If a robot's turning axis runs away, this part must stop it by being crushed once.

- Energy: 4.65 kJ, within 36 mm of stroke; there the corners of the slide's foot meet the rounded ends of its undercut.
- In normal use it is pressed with up to 20 kN and must stay unharmed.
- One end is glued into a round seat of 35.2 mm, 4 deep, in a steel slide. The other meets a flat iron wall when the slide has moved 52 mm from mid-slot; seat floor and wall are then 55 mm apart.
- Room round its axis: 29 mm to each side, 38 below; but the slide's foot, whose top lies 24.4 below the axis, juts out 12 under the tube. Above, a lid lies 20 mm away, with an opening 48 wide, which reaches 30 to one side of the axis and 18 to the other and ends 5 short of the wall.
- Pieces must not fly off.
- Coolant mist, 5 to 40 °C.
- Two per robot, 2,400 a year.

A tube that folds up like a bellows gives a nearly steady force and takes little room. The neighbours fix its outside at 35 mm and its length at 55; wall and alloy remain.

6063-T6, in the quality made for crash boxes, folds without cracking. With a flow stress of 228 MPa and a 6 mm wall, the usual formula for folding tubes, s·t²/4 × (25.23√(D/t) + 15.09), gives 145 kN. Over 36 mm that is 5.2 kJ. A 5 mm wall would take only 3.9 kJ. First yield comes at 214 × π × 29 × 6 = 117 kN, far above the daily 20.

The folds should grow to about 57 mm across, so they just clear the side walls. They do not clear the slide's foot: they reach 28.5 mm below the axis, where it leaves 24.4, and so strike it by 4.1 mm. The slide's designer is therefore asked for a groove 36 mm wide and 5 deep in the foot's top, along each jutting end. Its floor lies 29.4 mm below the axis, 0.9 clear of the folds.

The lid is in the way too. The near edge of its opening lies √(18² + 20²) = 26.9 mm from the axis, and beside the wall the lid leaves only 20. The lid's designer is therefore asked for an opening that reaches 21 mm on its short side, which puts that edge 29 mm away, and runs right up to both end walls of the slot. Its corners must be sharp: with a radius of 4 mm, the edge would come back to √(17² + 20²) = 26.2 mm at the wall. The folds then rise into it and may still rub its edge, which a crash test has to show. The lid still laps over the slide by 7.5 mm and keeps it in its slot.

Extruded tube needs sawing to length, tumbling and paint. Its diameter can stray by some 0.3 mm, more than the seat allows, so the last 5 mm at the seat's end are turned to 34.9 mm at most, and stay bare for the glue.

The model below has the turned end. The groove and the larger opening belong to the slide and the lid, and must be there before the tube is fitted.

The part in FreeCAD (millimetres):

```python
"""Crush tube."""

import FreeCAD as App
import Part
from FreeCAD import Vector

CRUSH_TUBE = (35, 6, 55)  # diameter, wall, length
SEAT_END = (34.9, 5)  # turned to enter the slide's seat, and left bare for the glue: diameter, length


def peg(d, z0, z1):
    """A cylinder from z0 to z1."""
    return Part.makeCylinder(d / 2, z1 - z0, Vector(0, 0, z0))


def make_crush_tube():
    d, wall, length = CRUSH_TUBE
    seat_d, seat_length = SEAT_END
    tube = peg(seat_d, 0, seat_length).fuse(peg(d, seat_length, length))
    tube = tube.cut(peg(d - 2 * wall, 0, length))
    return tube.removeSplitter()


result = make_crush_tube()
Part.show(result)
```
